A 160 g battery pack, 72 × 32 × 34 mm high, rides on the base disc of a small floating robot and must come out towards the rear by hand, without tools. Take the pack's centre as origin, with x forwards. The disc has M3 threads at x = ±20 mm. A leg stands at the right from y = −19.5 mm, and a board holder cuts across the front left corner along the line x + y = 54 mm. A 16 mm hook-and-loop strap ties the pack down over a 1.5 mm rubber pad. The main toggle switch, with an M6 bush and a body 13.2 × 7.9 mm, needs a seat near the pack with its lever to the rear. Two trays a year, used indoors.

The pack leaves rearwards, so that end is open, and the tray stops 6 mm short of the pack to give fingers a grip. The other three sides have 2 mm walls, 12 mm high overall, with 0.3 mm of play.

The floor is 4 mm thick. It takes countersunk M3 screws flush under the rubber pad and still has room for a tunnel, 17 mm wide and 1.4 mm deep, that leads the strap underneath. Merely rounded, the front left corner would reach x + y = 55.4 mm and foul the board holder, so I take 7 mm off it.

The switch sits in a 4 mm upright lug on the left, braced by two gussets that leave 14.7 mm for its body. The body's 13.2 mm side must stand upright: laid across, it would foul the outer gusset by 0.6 mm. PLA is enough for such loads. It prints on its floor, with support only in the strap's tunnel.

CAD program (build123d, mm):

```python
"""Battery tray. The pack's centre lies above the origin; z = 0 is the disc's top face."""

from build123d import *

CLEAR = {2.5: 2.9, 3: 3.4, 4: 4.5, 5: 5.5, 6: 6.6}
BATTERY = (72, 32, 34)
TRAY_T = 4
TRAY_WALL = 2
TRAY_SCREW_X = 20
STRAP_W = 16
BATTERY_GRIP = 6
SWITCH_AT = (-13, 31, 18)
SWITCH_WALL = 4
TRAY_CORNER = 7  # cut off, to clear the board holder
CUT = Mode.SUBTRACT
UP = (Align.CENTER, Align.CENTER, Align.MIN)


def about(width, middle=0):
    """The span of that width."""
    return (middle - width / 2, middle + width / 2)


def aim(point, direction):
    """A place whose z axis runs along the direction."""
    return Location(Plane(point, z_dir=direction))


def block(x, y, z, mode=Mode.ADD):
    with Locations((sum(x) / 2, sum(y) / 2, sum(z) / 2)):
        Box(abs(x[1] - x[0]), abs(y[1] - y[0]), abs(z[1] - z[0]), mode=mode)


def rod(d, start, end, mode=Mode.ADD):
    way = Vector(end) - Vector(start)
    with Locations(aim(start, way)):
        Cylinder(d / 2, way.length, align=UP, mode=mode)


def posts(d, points, span, mode=Mode.ADD):
    with Locations(*[(x, y, min(span)) for x, y in points]):
        Cylinder(d / 2, abs(span[1] - span[0]), align=UP, mode=mode)


def holes(d, points, span):
    posts(d, points, span, CUT)


def prism(plane, outline, span, radius=0, mode=Mode.ADD):
    with BuildSketch(plane.offset(span[0])) as section:
        Polygon(*outline, align=None)
        if radius:
            fillet(section.vertices(), radius)
    extrude(section.sketch, amount=span[1] - span[0], dir=plane.z_dir, mode=mode)


def plate(x, y, z, radius, mode=Mode.ADD):
    prism(Plane.XY, [(x[0], y[0]), (x[1], y[0]), (x[1], y[1]), (x[0], y[1])], z, radius, mode)


def countersinks(d, head, points, top):
    with Locations(*[(x, y, top - (head - d) / 2) for x, y in points]):
        Cone(d / 2, head / 2, (head - d) / 2, align=UP, mode=CUT)


front, rear, side = BATTERY[0] / 2 + 0.3, BATTERY_GRIP - BATTERY[0] / 2, BATTERY[1] / 2 + 0.3
x, y, z = SWITCH_AT
lug_end, lug_top = y + 8, z + 9
with BuildPart() as tray:
    plate((rear, front + TRAY_WALL), about(2 * side + 2 * TRAY_WALL), (0, 12), 2)
    block((x - SWITCH_WALL, x), (side, lug_end), (0, lug_top))
    block((x - SWITCH_WALL, x + 8), (side, lug_end), (0, TRAY_T))
    for near in (side + 2 * TRAY_WALL, lug_end - TRAY_WALL):  # gussets
        prism(Plane.XZ, [(x, 0), (x + 8, 0), (x + 8, 12), (x, lug_top)], (-near - TRAY_WALL, -near))
    block((rear, front), about(2 * side), (TRAY_T, lug_top), CUT)
    block(about(STRAP_W + 1), about(2 * side + 2 * TRAY_WALL), (0, 1.4), CUT)
    for way in (-1, 1):
        block(about(STRAP_W + 1), (way * BATTERY[1] / 2, way * (side + TRAY_WALL)), (0, 12), CUT)
    nose, flank = front + TRAY_WALL, side + TRAY_WALL
    prism(Plane.XY, [(nose - TRAY_CORNER, flank), (nose, flank - TRAY_CORNER), (nose, flank)], (0, TRAY_T), mode=CUT)
    block((nose - TRAY_CORNER, nose), (flank - TRAY_CORNER, flank), (TRAY_T, 12), CUT)
    screws = [(-TRAY_SCREW_X, 0), (TRAY_SCREW_X, 0)]
    holes(CLEAR[3], screws, (0, TRAY_T))
    countersinks(CLEAR[3], 6.72, screws, TRAY_T)
    rod(6.4, (x - SWITCH_WALL, y, z), SWITCH_AT, CUT)

result = tray.part
```
